- Joins two rails, a post and, at the top of the pool, two ledges. The same part serves at foot and top, there upside down.
- Datum: x along the wall from the joint, y outward from the wall's inside face, z from the plate's outer face.
- Rails: channels 19 mm wide and 17 mm high, centred on y = 0.3, curved to 3,658 mm radius, ends 14.3 mm apart. They slide to adjust the ring, but never closer than 12.5 mm.
- Post: 0.8 mm sheet, cheeks slanted 35°, with screw holes at x = ±46.3, y = 44.4, z = 14.
- Ledge screws: x = ±27, y = 30 and x = ±38, y = 79.
- All screws are No. 12, thread-forming.
- A wall bolt with a 14.3 mm head enters from inside at x = 0, z = 24.3.
- Load: up to 400 N from a bather who leans near the joint.
- Stands on wet ground; 320,000 a year.

At 320,000 a year a progressive die pays, and it can put every feature into one strip of galvanised DX51D, 1.5 mm thick. Tumbling takes off the burr.

The base is 165 x 107 mm. Its inner edge turns up into a flange with a sloped lip, which reaches just under 1 mm over the rails at the plate's sides and holds them down while the ring is built. Two lanced tabs, 11 mm high, guide the rails from outside. An embossed stop, 12.5 mm long at its foot, keeps their ends apart.

Two more tabs, 22 mm square, stand at 35° against the post's cheeks, so that the screws pull the post onto them. Flat 1.5 mm sheet would give a screw less than one turn of thread. The holes are therefore drawn into collars 3 mm long, which give 1.7. An 18 mm notch in the flange lets the wall bolt in. Five plain holes take nails and drain water.

CAD program (FreeCAD, mm):

```python
"""Plate."""

import math

import FreeCAD as App
import Part
from FreeCAD import Vector

REACH = 200  # of cuts that pass right through a piece
WALL_T = 0.6
RAIL_W = 19
RAIL_Y = WALL_T / 2
COLLAR_D, COLLAR_H = 4.7, 1.5  # the plate's holes are drawn out for 1.7 turns of thread, which reach half way into a collar's wall
POST_T = 0.8
SHOULDER = (34, 53)
CHEEK, CHEEK_SCREW, SCREW_Z = 35, 15, 14  # the cheek's angle; its screw from the shoulder and above the ground
X_AXIS, Z_AXIS = Vector(1, 0, 0), Vector(0, 0, 1)
CHEEKS = [
    App.Placement(Vector(s * SHOULDER[0], SHOULDER[1], 0), App.Rotation(Z_AXIS, -s * CHEEK))
    * App.Placement(Vector(s * CHEEK_SCREW, 0, 0), App.Rotation())
    for s in (1, -1)
]
PLATE_W, PLATE_FRONT, PLATE_T, PLATE_R = 165, 94, 1.5, 16
NOTCH_W, NOTCH_D = 34, 4
FLANGE = [(-12, PLATE_T / 2), (-12, 17.5), (-9.7, 21), (-12.5, 26)]  # root, knee, lip that catches the rails, lead-in
GATE_W, GATE_Z = 18, 13  # a notch in the flange lets the seam's lowest bolt in
RAIL_TAB_X, RAIL_TAB, POST_TAB, RELIEF = 24, (22, 11), (22, 22), 2  # tabs: wide, high
RAIL_PLAY, TAB_ROOT = 0.25, 3 * PLATE_T
STOP, STOP_H, STOP_Y = (9.5, 3), 1.5, 6  # 12.5 long at its foot: rails pushed home against it still take the wall
LEDGE_SCREWS, SPARE_HOLES = [(27, 30), (38, 79)], [(40, 27), (25, 81)]
DRAWN_HOLES = [(s * x, y) for x, y in LEDGE_SCREWS + SPARE_HOLES for s in (1, -1)]
PLATE_HOLES = [(-11, 50, 9), (11, 50, 9), (0, 38, 5), (0, 47, 5), (0, 66, 5)]  # x, y, diameter: for nails and drainage
TABS = [
    (
        App.Placement(Vector(s * RAIL_TAB_X, RAIL_Y + RAIL_W / 2 + RAIL_PLAY, 0), App.Rotation(Z_AXIS, 180)),
        *RAIL_TAB,
    )
    for s in (1, -1)
]
TABS += [
    (cheek * App.Placement(Vector(0, -POST_T / 2, 0), App.Rotation()), *POST_TAB) for cheek in CHEEKS
]  # each has its bearing face on y = 0, its window beyond


def formed_sheet(corners, t, width):
    """A formed sheet, centred on x: corners are (y, z) in the middle of the sheet, bent to an inside radius of t."""
    points = [Vector(-width / 2, y, z) for y, z in corners]
    normals = [X_AXIS.cross(b - a).normalize() for a, b in zip(points, points[1:])]
    sides = []
    for offset in (t / 2, -t / 2):
        side = [points[0] + normals[0] * offset]
        for corner, n, m in zip(points[1:], normals, normals[1:]):
            r = math.copysign(1.5 * t, n.cross(m).x)  # positive where the sheet bends to the left
            centre = corner + (n + m) * (r / (1 + n.dot(m)))
            side += [centre + d * (offset - r) for d in (n, (n + m).normalize(), m)]
        side.append(points[-1] + normals[-1] * offset)
        sides.append(side)

    edges = []
    last = sides[1][0]
    for side in (sides[0], sides[1][::-1]):
        edges.append(Part.LineSegment(last, side[0]).toShape())
        for i in range(1, len(side) - 1, 3):
            edges.append(Part.LineSegment(side[i - 1], side[i]).toShape())
            edges.append(Part.Arc(side[i], side[i + 1], side[i + 2]).toShape())
        edges.append(Part.LineSegment(side[-2], side[-1]).toShape())
        last = side[-1]
    return Part.Face(Part.Wire(edges)).extrude(Vector(width, 0, 0))


t = PLATE_T
plate = Part.makeBox(PLATE_W, PLATE_FRONT, t, Vector(-PLATE_W / 2, 0, 0))
corner_edges = [
    e for e in plate.Edges if e.BoundBox.XLength < 0.1 and e.BoundBox.YMin > PLATE_FRONT - 0.1
]
plate = plate.makeFillet(PLATE_R, corner_edges)
notch = Part.Face(Part.makePolygon([
    Vector(-NOTCH_W / 2, PLATE_FRONT, 0),
    Vector(-NOTCH_W / 2 + NOTCH_D, PLATE_FRONT - NOTCH_D, 0),
    Vector(NOTCH_W / 2 - NOTCH_D, PLATE_FRONT - NOTCH_D, 0),
    Vector(NOTCH_W / 2, PLATE_FRONT, 0),
    Vector(-NOTCH_W / 2, PLATE_FRONT, 0),
])).extrude(Vector(0, 0, t))
plate = plate.cut(notch)
for x, y, d in PLATE_HOLES:
    plate = plate.cut(Part.makeCylinder(d / 2, t, Vector(x, y, 0)))

plate = plate.fuse(formed_sheet([(0, t / 2), *FLANGE], t, PLATE_W))
gate = Part.makeBox(GATE_W, REACH, REACH, Vector(-GATE_W / 2, -REACH / 2, GATE_Z))
plate = plate.cut(gate)

for place, wide, high in TABS:
    window = Part.makeBox(wide + 2 * RELIEF, high + TAB_ROOT, t, Vector(-wide / 2 - RELIEF, -TAB_ROOT, 0))
    tab = formed_sheet([(-TAB_ROOT, t / 2), (-t / 2, t / 2), (-t / 2, high)], t, wide)
    window.Placement = place
    tab.Placement = place
    plate = plate.cut(window).fuse(tab)

# an emboss: the underside is the same shape
straight, stop_r = STOP[0] - STOP[1], STOP[1] / 2
stop = Part.Face(Part.makePolygon([
    Vector(-straight / 2, STOP_Y - stop_r - STOP_H, 0),
    Vector(-straight / 2, STOP_Y + stop_r + STOP_H, 0),
    Vector(-straight / 2, STOP_Y + stop_r, STOP_H),
    Vector(-straight / 2, STOP_Y - stop_r, STOP_H),
    Vector(-straight / 2, STOP_Y - stop_r - STOP_H, 0),
])).extrude(Vector(straight, 0, 0))
for s in (1, -1):
    end = Part.makeCone(stop_r + STOP_H, stop_r, STOP_H, Vector(0, 0, 0), Z_AXIS, 180)
    end.Placement = App.Placement(Vector(s * straight / 2, STOP_Y, 0), App.Rotation(Z_AXIS, -s * 90))
    stop = stop.fuse(end)
stop = stop.removeSplitter()
plate = plate.fuse(stop.translated(Vector(0, 0, t))).cut(stop)

collar = Part.makeCylinder((COLLAR_D + t) / 2, t + COLLAR_H)
bore = Part.makeCylinder(COLLAR_D / 2, t + COLLAR_H)
places = [App.Placement(Vector(x, y, 0), App.Rotation()) for x, y in DRAWN_HOLES]
places += [cheek * App.Placement(Vector(0, -POST_T / 2, SCREW_Z), App.Rotation(X_AXIS, 90)) for cheek in CHEEKS]
for place in places:
    collar.Placement = place
    bore.Placement = place
    plate = plate.fuse(collar).cut(bore)

result = plate.removeSplitter()
Part.show(result)
```
